Inside a rotary air drive, this fixed piece keeps the two air ports apart and stops the vane at both ends of its 90° swing. From the shaft's axis and the chamber's middle, the chamber is 36 mm in bore and 26.6 mm long, the rotor's hub is 17 mm across, the ports enter the bore at ±16°, and the vane swings ±45° about the 180° direction with bumpers 6 mm either side of its mid-plane; two 4 mm steel pins at radius 12.4 mm and ±80° tie the piece to the end walls. It carries an overmoulded soft seal at 0° that touches hub, bore and end walls, goes onto the hub from the side, must let air pass from port to vane, and takes 2.7 N m in either direction at up to 60 °C, in a quantity of 8,000 a year.

The piece is a thick arc with pockets and grooves, which suits injection moulding. PBT-GF30 is stiff enough for the pins: the air's 2.7 N m is a push of 2.7 / 0.01325 = 204 N midway between hub and bore, which puts about 140 N on each. When the vane rests against a wing end under full air, its bumper adds 2.7 / 0.0125 = 216 N at 45° to that push. The two turning moments cancel but the forces add up, and the more heavily loaded pin then takes about 210 N. Over the hole's 4 x 26 mm that is 2 MPa, which the plastic bears easily.

- The arc runs from radius 8.8 to 16 mm. That clears the hub by 0.3 mm and leaves a 2 mm air channel along the bore.
- Its length of 26.0 mm leaves 0.3 mm at each end wall.
- The wing ends lie parallel to the vane at its end positions, 6 mm from its mid-plane, so the bumpers land flat. Between them the opening at the hub is 17.6 mm, enough to pass 17 mm sideways.
- A groove 1.5 mm wide runs all round a web 3.2 mm wide and 22 mm long, and locks the seal by form.
- Pockets from both ends, with a 2 mm floor between them, thin the wings. The mould parts in the middle.

The part in build123d (millimetres):

```python
"""Divider."""

from math import cos, radians, sin, tan
from build123d import *

SWING = 90
CHAMFER = 0.3
BORE_D, CHAMBER_L, HUB_D = 36, 26.6, 17
END_PLAY = 0.3                                      # at each end of the divider
DIVIDER_DRAFT = 0.8
MOULD_ROUND = 0.6
BUMPER_T = 12
DIVIDER_IN_R, WING_R = 8.8, 16                      # air passes outside the wings
BAY_R, BAY_W = 10.8, 9.4                            # room for the lips on the hub
WING_POCKET_W, WING_POCKET, WING_FLOOR = 4, (43, 53), 2
PIN_D = 4
PIN_R = 12.4
PIN_ANGLES = (80, 280)
PIN_PLAY = 0.03
WEB_W, WEB_L, WEB_GROOVE_W = 3.2, 22, 1.5           # the divider's seal is moulded round this web
WALL_Z = CHAMBER_L / 2


def slope(angle):
    return tan(radians(angle))


def polar(r, angle):
    return r * cos(radians(angle)), r * sin(radians(angle))


def on_circle(d, angles):
    return [polar(d / 2, a) for a in angles]


def turned(*points):
    """The solid of revolution about Z of an outline of (radius, z) corners."""
    with BuildPart(mode=Mode.PRIVATE) as solid:
        with BuildSketch(Plane.XZ):
            Polygon(*points, align=None)
        revolve(axis=Axis.Z)
    return solid.part


JOINT_FACE = Plane(origin=(0, 0, 0), x_dir=(1, 0, 0), z_dir=(0, 0, -1))


def divider_body():
    """Parts the two ports; the ends of its wings stop the vane. It goes onto the hub from the side."""
    half_l, middle = WALL_Z - END_PLAY, (BAY_R + WING_R) / 2
    lean = half_l * slope(DIVIDER_DRAFT)
    with BuildPart(mode=Mode.PRIVATE) as divider:
        add(turned((DIVIDER_IN_R, 0), (WING_R, 0), (WING_R - lean, half_l), (DIVIDER_IN_R + lean, half_l)))
        # the vane's room, and the bay for the lips on the hub
        with BuildSketch():
            Polygon((0, 0), polar(BORE_D, 180 - SWING / 2), polar(BORE_D, 180 + SWING / 2), align=None)
        extrude(amount=half_l, mode=Mode.SUBTRACT)
        for angle, length, width in ((180 - SWING / 2, BORE_D, BUMPER_T), (180 + SWING / 2, BORE_D, BUMPER_T), (0, BAY_R, BAY_W)):
            with BuildSketch():
                Rectangle(length, width, rotation=angle, align=(Align.MIN, Align.CENTER))
            extrude(amount=half_l, taper=-DIVIDER_DRAFT, mode=Mode.SUBTRACT)
        fillet([e for e in divider.edges() if e.bounding_box().size.Z > 1 and abs(e.center().Y) > 1], MOULD_ROUND)
        start, end = WING_POCKET
        for side in (1, -1):
            with BuildSketch(JOINT_FACE.offset(-half_l)):
                SlotArc(CenterArc((0, 0), PIN_R, side * start, side * (end - start), mode=Mode.PRIVATE), WING_POCKET_W)
            pocket = extrude(amount=half_l - WING_FLOOR / 2, dir=(0, 0, -1), taper=DIVIDER_DRAFT, mode=Mode.PRIVATE)
            add(pocket.fillet(MOULD_ROUND, pocket.edges().group_by(Axis.Z)[0]), mode=Mode.SUBTRACT)
        # groove that keys the seal, all round the web
        with BuildSketch(), Locations((middle, 0)):
            Rectangle(HUB_D, WEB_GROOVE_W)
        groove = extrude(amount=half_l, taper=-DIVIDER_DRAFT, mode=Mode.PRIVATE)
        with BuildSketch(), Locations((middle, 0)):
            Rectangle(WEB_W, BAY_W)
        web = extrude(amount=WEB_L / 2, taper=DIVIDER_DRAFT, mode=Mode.PRIVATE)
        add(groove - web, mode=Mode.SUBTRACT)
        mirror(about=Plane.XY)
    return divider.part


with BuildPart() as divider:
    add(divider_body())
    with Locations(Plane.XY.offset(WALL_Z - END_PLAY)), Locations(*on_circle(2 * PIN_R, PIN_ANGLES)):
        CounterSinkHole((PIN_D + PIN_PLAY) / 2, PIN_D / 2 + CHAMFER, counter_sink_angle=90)

result = divider.part
```
